The side wall of an oil tank is 5 mm plate, 624 mm wide and 1392 mm high, and bulges when the gas over the oil, which stands up to 1247 mm above the tank's floor, reaches 35 kPa. Design the upright that supports the middle of its lower part from outside, 600 a year: it stands on a floor ledge 95 mm wide, and a level beam inside the wall, 764 to 844 mm above that floor, can take its upper reaction. A plate holder begins 916 mm above the floor, and rain must run off the top.

Halfway up the upright's span, 402 mm above the floor, 845 mm of oil adds about 7 kPa to the gas's 35. On half the wall's width, 312 mm, this loads the upright with 0.042 × 312 = 13.1 N/mm on average. Between the floor and the middle of the inner beam it spans 804 mm, so the bending moment is 1.06 kN m.

I use a sawn S235 channel, 95 mm wide, 50 mm deep and 5 mm thick, with its toes on the wall. Channel and wall close into a box of about 24,400 mm³, which gives some 43 MPa. Turned the other way, the channel would leave a gutter open to dirt.

It is 872 mm long at the wall, so it runs past the inner beam and hands its load over. The top is mitred at 45° to shed rain, ready for a welded cover. A 6 mm hole low in one flange vents the hollow during welding. The part is painted with the tank.

CAD program (FreeCAD, mm):

```python
"""Stiffener."""

import FreeCAD as App
import Part
from FreeCAD import Vector

STIFFENER_W = 95
STIFFENER_D = 50
STIFFENER_T = 5
STIFFENER_H = 872
STIFFENER_VENT_Z, STIFFENER_VENT_D = 12, 6


def outline(points):
    """A face through (x, y)."""
    corners = [Vector(x, y, 0) for x, y in points]
    return Part.Face(Part.makePolygon([*corners, corners[0]]))


def channel(w, h, t):
    """The corners of a channel with its back on the y axis and its flanges toward +x."""
    return [(0, -h / 2), (w, -h / 2), (w, t - h / 2), (t, t - h / 2), (t, h / 2 - t), (w, h / 2 - t), (w, h / 2), (0, h / 2)]


def drill(piece, places, axis, d, depth):
    """The piece with holes along the axis, reaching depth to both sides of the places."""
    holes = [Part.makeCylinder(d / 2, 2 * depth, place - axis * depth, axis) for place in places]
    return piece.cut(holes)


length = STIFFENER_H
mitred = True

stiffener = outline([(STIFFENER_D - x, y) for x, y in channel(STIFFENER_D, STIFFENER_W, STIFFENER_T)]).extrude(Vector(0, 0, length))
if mitred:
    y = -STIFFENER_W / 2 - 1
    wedge = Part.Face(Part.makePolygon([
        Vector(-1, y, length + 1),
        Vector(STIFFENER_D + 1, y, length - STIFFENER_D - 1),
        Vector(STIFFENER_D + 1, y, length + 1),
        Vector(-1, y, length + 1),
    ])).extrude(Vector(0, STIFFENER_W + 2, 0))
    stiffener = stiffener.cut(wedge)
stiffener = drill(stiffener, [Vector(STIFFENER_D / 2, STIFFENER_W / 2, STIFFENER_VENT_Z)], Vector(0, 1, 0), STIFFENER_VENT_D, STIFFENER_T)

result = stiffener
Part.show(result)
```
